- Job: keep gear oil away from 13 leads that rise through the hollow base gear of a welding robot.
- Datum z = 0 is the fixed, flat seat on which the tube stands, round a 58 mm hole.
- The gear unit rests on the same seat. It leaves a recess 80 mm across and 6 mm high round the tube's foot, and above that a 66 mm bore. Part of this bore spins at up to 1,200 rpm.
- A lip seal for a 62 mm shaft sits from z = 102 to 109 mm. It turns ±170° about the tube at up to 220°/s, and is lowered over the tube's upper end.
- A plastic liner of 54.1 mm outside diameter is pressed into the tube.
- A cable clamp begins at z = 124 mm.
- Oil must not pass under the foot either.
- 400 a year.

The seal needs a smooth, round steel track, so the tube is turned from hollow C45 bar, its outside ground to 62 mm, and blackened. This leaves 2 mm all round to the spinning bore. The 54 mm bore grips the liner and leaves a 4 mm wall.

The foot is a flange of 79.9 mm, 4 mm thick. In the 6 mm recess that leaves 2 mm for an O-ring of 2.5 mm cord: a squeeze of 20%. The ring lies round a 73 mm step and is pressed from above, so it passes no edge on its way in. The step ends 0.1 mm below the recess's roof, so the squeeze falls on the ring.

The tube is 114 mm long. Its track runs full size to 109 mm, the seal's upper face. The last 5 mm taper by 1.8 mm a side and open the lip as the seal comes down.

The model, in build123d:

```python
"""Cable tube."""

import math
from typing import NamedTuple
from build123d import *

SLIP = 0.04
SEAL_LEAD = (1.8, 5)  # DIN 3760: a cone of 20 degrees, so deep and long, leads a shaft into its seal


def spun(profile, place=Location()):
    """A revolve of corners (r, z) or (r, z, fillet) about z."""
    face = Face(Wire.make_polygon([(p[0], 0, p[1]) for p in profile]))
    for r, z, radius in (p for p in profile if len(p) > 2):
        face = face.fillet_2d(radius, [min(face.vertices(), key=lambda v: math.hypot(v.X - r, v.Z - z))])
    return place * Solid.revolve(face, 360, Axis.Z)


class Turned(NamedTuple):
    """A lathe piece: corners (r, z) of its outside and of its bore, each with z rising."""
    outside: list
    bore: list = []

    def revolved(self):
        back = self.bore[::-1] or [(0, self.outside[-1][1])]
        start = [] if self.bore and self.bore[0][1] == self.outside[0][1] else [(0, self.outside[0][1])]
        return spun([*start, *self.outside, *back])


def stepped(z, *steps, lead=0.5, bore=False):
    """Corners of a run of diameters from z, given as (d, where it ends), chamfered at both ends."""
    points = []
    for d, end in steps:
        points += [(d / 2, z), (d / 2, end)]
        z = end
    (r0, z0), (r1, z1), out = points[0], points[-1], lead if bore else -lead
    return [(r0 + out, z0), (r0, z0 + lead), *points[1:-1], (r1, z1 - lead), (r1 + out, z1)]


O_CORD = 2.5
O_DEPTH = 0.8 * O_CORD
TUBE_FLANGE = (80, 6)
A1_TUBE = (54, 62)
TUBE_LENGTH, TUBE_STEP, TUBE_RING = 114, TUBE_FLANGE[1] - O_DEPTH, 73
CABLE_TUBE = Turned([*stepped(0, (TUBE_FLANGE[0] - 2 * SLIP, TUBE_STEP), (TUBE_RING, TUBE_FLANGE[1] - 0.1), (A1_TUBE[1], TUBE_LENGTH), lead=0.8)[:-2],
                     (A1_TUBE[1] / 2, TUBE_LENGTH - SEAL_LEAD[1]), (A1_TUBE[1] / 2 - SEAL_LEAD[0], TUBE_LENGTH)], stepped(0, (A1_TUBE[0], TUBE_LENGTH), lead=0.8, bore=True))

with BuildPart() as p:
    add(CABLE_TUBE.revolved())

result = p.part
```
